- Front half of a round robot cleaner's side wall; moves back 4 mm on contact. 100,000 a year.
- Datum: body centre on the floor, y forward, z up.
- Continues the body: radius 160 at z 24, leaning in 0.6°, rim at z 76.7. Top shell starts at radius 146, its flank at y 0.3 by the rim and 0.9 at z 24; a 7 mm round fills the corner between them.
- Rides on a ledge, top z 23; another lies under its rim, z 72 to 73.9. Both reach radius 153.
- Strip below, top z 23.3: six 2.2 screws, radius 154.7, ±14, ±48, ±73° from ahead, reaching z 28.7.
- Return springs, bore 4.8: x ±28, z 34, y 135.5 to 152.5; 4 mm slots behind.
- Light barriers, slot 3.1: x ±74, y 118, z 35.7; cut after 1.3 mm.
- Sensor board, front at y 147: 2.2 screws at x ±41, z 63.
- Window: 256 wide, z 41 to 57 at its ends, tapering 0.6° forwards.
- Hits: 3 kg at 0.285 m/s, ending on chassis stops at 0, ±32, ±54, ±66°, z 23 to 27.

The bumper must look like body wall, slide 4 mm and carry everything behind it. One ABS injection moulding does that at this volume; a slide drawn rearwards forms the inside above z 30.5, and a core from below the rest, where the screw bosses and feet would trap the slide.

- The wall is 2.2 mm. The stops meet it directly, so the 0.12 J of a hit passes by the bosses and springs.
- The top lip ends at radius 150.5, which leaves 0.5 mm to the shell after the 4 mm of travel. The ends stop at y 5.5, so when it is pushed in 1.2 mm remains there by the rim, and 0.6 at the bottom. Mouldings this large vary by about 0.3 mm: a lip at radius 150 would have nothing to spare, and ends at y 5 only 0.1 mm at the bottom, so either could strike before the stops are met.
- With the ledges at radius 153, the wall clears the one under the rim by only 0.3 mm at full travel, and the strip clears the lower one by 0.2, so these can still strike first. The designers of the top shell and the chassis are asked to end their ledges at radius 152.5, which makes it 0.8 and 0.7 mm, and the strip's designer to end the strip at y 5.5, like the bumper.
- Four ribs 1.3 mm thick, at ±38 and ±59°, stand 0.3 mm over the ledge as feet, clear of the stops.
- A flag on each side ends at y 119.3, 1.3 mm ahead of the beam. It is at most 1 mm thick in the 3.1 slot.
- Spigots of 3.5 mm run through the springs and into the slots behind, so the springs cannot drop out.
- The strip's screw bosses are 4.4 mm across with 1.75 pilots, each tied to the wall by a rib on either side.
- Ribs behind a 2.2 mm show wall should keep to about 60% of it, 1.3 mm, or the outer face shows sink marks. So the feet, the flags at the wall and the ribs of the strip's screw bosses are 1.3 mm thick, the sensor board's bosses are 4.4 mm across, with walls of 1.3, and each spring seat with its spigot is a pair of crossed 1.3 mm blades. A single 3.4 mm rib to each of the strip's bosses, feet of 1.8 or solid spring seats of 6.4 would show through.

The model, in CadQuery:

```python
"""Bumper."""

import math
import cadquery as cq

DRAFT = 0.6
SLOPE = math.tan(math.radians(DRAFT))
SIDES = (1, -1)  # right, left
PILOT_22 = 1.75
BODY_R, HEIGHT = 160.0, 78.0
SHELL_WALL = 2.2
RIB_T, BOSS_D = 1.3, 4.4  # slim enough to leave no sink marks on the show wall
SKIRT_Z, SEAM_Z, BAND_Z = 18.0, 24.0, 65.0  # the body's lower edge, the seam of its two shells, a level below its rim
RIM_Z = 76.7
DECK_Z = 74.0
BUMPER_END_Y = 5.5
BUMPER_LIP_R = 150.5
BUMPER_Z = 23.3
BUMPER_BOSS_Z = 30.5
STRIP_SCREW_R, STRIP_SCREW_ANGLES, FOOT_ANGLES = 154.7, (14, 48, 73), (38, 59)  # from straight ahead
PEG_R = 148.4
WINDOW_X, WINDOW_Z0, WINDOW_Z1 = 128.0, 41.0, 57.0
RETURN_X, RETURN_Z, RETURN_Y0, RETURN_Y1 = 28.0, 34.0, 135.5, 152.5  # return springs
RANGE_Y, RANGE_SCREW_X, RANGE_SCREW_Z = 147.0, 41.0, 63.0  # sensor board
BUMP_X, BUMP_Y, BUMP_Z, BUMP_TRIP = 74.0, 118.0, 27.5, 1.3  # a flag cuts each light barrier after this much of the bumper's travel
FORK_BEAM_Z = 8.2


def paired(x, y):
    return [(s * x, y) for s in SIDES]


def polar(r, angle):
    return r * math.cos(math.radians(angle)), r * math.sin(math.radians(angle))


def flank_r(z):
    """Outer radius of the flank, which leans in by the draft above the seam."""
    return BODY_R - (z - SEAM_Z) * SLOPE


def rounded_section(points, radii):
    """A closed section whose corners, by their number, are rounded."""
    section = cq.Sketch().polygon([*points, points[0]])
    for k, r in radii.items():
        section = section.vertices(cq.selectors.NearestToPointSelector((*points[k], 0))).fillet(r).reset()
    return section


# Points on the "YX" plane, which looks down: x is straight ahead, y to the right
STRIP_SCREWS = [polar(STRIP_SCREW_R, s * angle) for angle in STRIP_SCREW_ANGLES for s in SIDES]

inner_r = BODY_R - SHELL_WALL


def radial_rib(angle, r0):
    """A rib from radius r0 into the wall, so many degrees to the right of straight ahead."""
    r1 = inner_r + 1
    return (
        cq.Workplane("YX", origin=(0, 0, BUMPER_BOSS_Z))
        .polarArray((r0 + r1) / 2, angle, 360, 1)
        .rect(r1 - r0, RIB_T)
        .extrude(BUMPER_BOSS_Z - BUMPER_Z, taper=DRAFT)
    )


inside = (
    cq.Workplane("YX", origin=(0, 0, BUMPER_BOSS_Z))
    .pushPoints(STRIP_SCREWS)
    .circle(BOSS_D / 2)
    .extrude(BUMPER_BOSS_Z - BUMPER_Z, taper=DRAFT)
)
for side in SIDES:
    for angle in STRIP_SCREW_ANGLES:
        for s in SIDES:  # a rib on either side of each boss
            inside = inside.union(radial_rib(side * (angle + s * 0.8), STRIP_SCREW_R))
    for angle in FOOT_ANGLES:
        inside = inside.union(radial_rib(side * angle, PEG_R + 0.5))

# Spring seats and their spigots start at one level, so that their blades are flush and the slide comes free
for span, end in ((6.4, RETURN_Y1), (3.5, RETURN_Y0 - 3)):
    for width, height in ((span, RIB_T), (RIB_T, span)):  # two crossed blades
        inside = inside.union(
            cq.Workplane("XZ", origin=(0, 156, 0))
            .pushPoints(paired(RETURN_X, RETURN_Z))
            .rect(width, height)
            .extrude(156 - end, taper=DRAFT)
        )

flags = (
    cq.Workplane("XZ", origin=(0, 140, 0))
    .pushPoints(paired(BUMP_X, BUMP_Z + FORK_BEAM_Z))
    .rect(RIB_T, 2 * 2.6)
    .extrude(140 - (BUMP_Y + BUMP_TRIP), taper=DRAFT)
)
range_bosses = (
    cq.Workplane("XZ", origin=(0, 156, 0))
    .pushPoints(paired(RANGE_SCREW_X, RANGE_SCREW_Z))
    .circle(BOSS_D / 2)
    .extrude(156 - RANGE_Y, taper=DRAFT)
)
core = (
    cq.Workplane("YZ")
    .polyline([
        (100, SKIRT_Z),
        (flank_r(SKIRT_Z) - 1, SKIRT_Z),
        (flank_r(BAND_Z) - 1, BAND_Z),
        (inner_r - (BAND_Z - SKIRT_Z) * SLOPE, BAND_Z),
        (inner_r - (DECK_Z - SKIRT_Z) * SLOPE, DECK_Z),
        (100, DECK_Z),
    ])
    .close()
    .revolve(360, (0, 0), (0, 1))
)
inside = inside.union(flags).union(range_bosses).intersect(core)

section = rounded_section(
    [
        (BUMPER_LIP_R, RIM_Z + 0.85),
        (flank_r(RIM_Z), RIM_Z),
        (flank_r(BUMPER_Z), BUMPER_Z),
        (flank_r(BUMPER_Z) - SHELL_WALL, BUMPER_Z),
        (flank_r(DECK_Z) - SHELL_WALL, DECK_Z + 0.3),
        (BUMPER_LIP_R, DECK_Z + 2.1),
    ],
    {0: 0.4, 1: 1.8},
)
front = cq.Workplane("XY").box(340, 170 - BUMPER_END_Y, HEIGHT + 1, centered=(True, False, False)).translate((0, BUMPER_END_Y, 0))
notch = (
    cq.Workplane("XY", origin=(0, 0, DECK_Z))
    .polyline([
        (BUMPER_LIP_R - 1, BUMPER_END_Y - 1),
        (BUMPER_LIP_R + 3.5, BUMPER_END_Y - 1),
        (BUMPER_LIP_R + 0.6, BUMPER_END_Y + 1.6),
        (BUMPER_LIP_R - 1, BUMPER_END_Y + 6),
    ])
    .close()
    .extrude(HEIGHT - DECK_Z)
)
window = (
    cq.Workplane("ZX", origin=(0, 85, (WINDOW_Z0 + WINDOW_Z1) / 2))
    .placeSketch(
        cq.Sketch()
        .rect(WINDOW_Z1 - WINDOW_Z0 + 2 * 0.15, 2 * (WINDOW_X + 0.15))
        .vertices()
        .fillet(4 + 0.15)
    )
    .extrude(165 - 85, taper=DRAFT)
)
strip_holes = (
    cq.Workplane("YX", origin=(0, 0, BUMPER_Z + 6))
    .pushPoints(STRIP_SCREWS)
    .circle(PILOT_22 / 2)
    .extrude(6)
)
range_holes = (
    cq.Workplane("XZ", origin=(0, RANGE_Y + 6, 0))
    .pushPoints(paired(RANGE_SCREW_X, RANGE_SCREW_Z))
    .circle(PILOT_22 / 2)
    .extrude(6)
)

result = (
    cq.Workplane("YZ")
    .placeSketch(section)
    .revolve(360, (0, 0), (0, 1))
    .intersect(front)
    .cut(notch)
    .cut(notch.mirror("YZ"))
    .union(inside)
    .cut(window)
    .cut(strip_holes)
    .cut(range_holes)
)
```
